- Takes the drive from a small motor to the rotor gear of a toy quadcopter. The reduction should lie between 6 and 6.5 to 1.
- Motor shaft: 1 mm, plain, standing 5 mm out of the motor's mounting face (the datum).
- Mating gear: acetal, 56 teeth, module 0.4, 20°, tip radius 11.6 mm, root radius 10.7 mm. Its teeth lie 2.4 to 4 mm above the datum, 13.15 mm from the motor's axis.
- A fixed floor lies 1 mm above the datum. The motor is withdrawn through its 5.4 mm hole with the pinion on.
- Up to 1.45 mN·m at 31,000 rpm.
- No grease and no cover; dust and grass get in.
- Needed: 400,000 a year.

Nine teeth give 56/9 = 6.2 to 1; eight would give 7 and ten 5.6, both outside the range.

So few teeth are weak at the root, so the profile is shifted outward by 0.3 module. The root circle becomes 2.84 mm, which leaves 0.94 mm of plastic round the bore. The tips reach 4.5 mm, pass the 5.4 mm hole and clear the gear's root by 0.2 mm.

The tooth force is only 1.45/1.8 = 0.8 N, so plastic serves. PA6 runs dry against acetal, and moulding gives the teeth without cutting.

The bore is 0.95 mm, a press on the 1 mm shaft, with a lead-in at its lower end. The face is 3 mm wide against the gear's 1.6 mm, which lengthens the grip on the shaft and forgives errors in height.

The model, in FreeCAD:

```python
"""Pinion. z = 0 is its lower end, which sits 1.4 mm above the motor's mounting face."""

import math
import FreeCAD as App
import Part
from FreeCAD import Vector

MODULE, PRESSURE_ANGLE = 0.4, 20
PINION_TEETH = 9
PINION_SHIFT = 0.3
TOOTH_THINNING = 0.04
PINION_TIP_R = 2.25
PINION_FACE = 3
PINION_BORE = 0.95


def polar(r, degrees):
    return Vector(r * math.cos(math.radians(degrees)), r * math.sin(math.radians(degrees)), 0)


def outline(points):
    """A face through corners; a pair (through, end) is reached by an arc."""
    edges = []
    here = points[-1]
    for p in points:
        if isinstance(p, tuple):
            through, end = p
            edges.append(Part.Arc(here, through, end).toShape())
        else:
            end = p
            edges.append(Part.LineSegment(here, end).toShape())
        here = end
    return Part.Face(Part.Wire(edges))


def turned(points):
    """A profile (radius, z), revolved about the Z axis."""
    corners = [Vector(r, 0, z) for r, z in points]
    profile = Part.Face(Part.makePolygon(corners + corners[:1]))
    return profile.revolve(Vector(0, 0, 0), Vector(0, 0, 1), 360)


def teeth(count, shift, tip):
    """An involute spur outline with a tooth on +x; each flank is one arc, with a radial line from base to root."""
    pitch, alpha = MODULE * count / 2, math.radians(PRESSURE_ANGLE)
    base, root = pitch * math.cos(alpha), pitch - (1.25 - shift) * MODULE
    thick = MODULE * (math.pi / 2 + 2 * shift * math.tan(alpha)) - TOOTH_THINNING
    mid = (base + tip) / 2

    def involute(a):
        return math.tan(a) - a

    def half(r):
        return math.degrees(thick / (2 * pitch) + involute(alpha) - involute(math.acos(min(base / r, 1))))

    points = []
    for k in range(count):
        def at(r, side):
            return polar(r, 360 * k / count + side * half(r))

        points += [
            at(root, -1),
            at(base, -1),
            (at(mid, -1), at(tip, -1)),
            at(tip, 1),
            (at(mid, 1), at(base, 1)),
            at(root, 1),
        ]
    return outline(points)


def make_pinion():
    pinion = teeth(PINION_TEETH, PINION_SHIFT, PINION_TIP_R).extrude(Vector(0, 0, PINION_FACE))
    r = PINION_BORE / 2
    bore = turned([(0, 0), (r + 0.2, 0), (r, 0.3), (r, PINION_FACE), (0, PINION_FACE)])
    return pinion.cut(bore)


result = make_pinion()
Part.show(result)
```
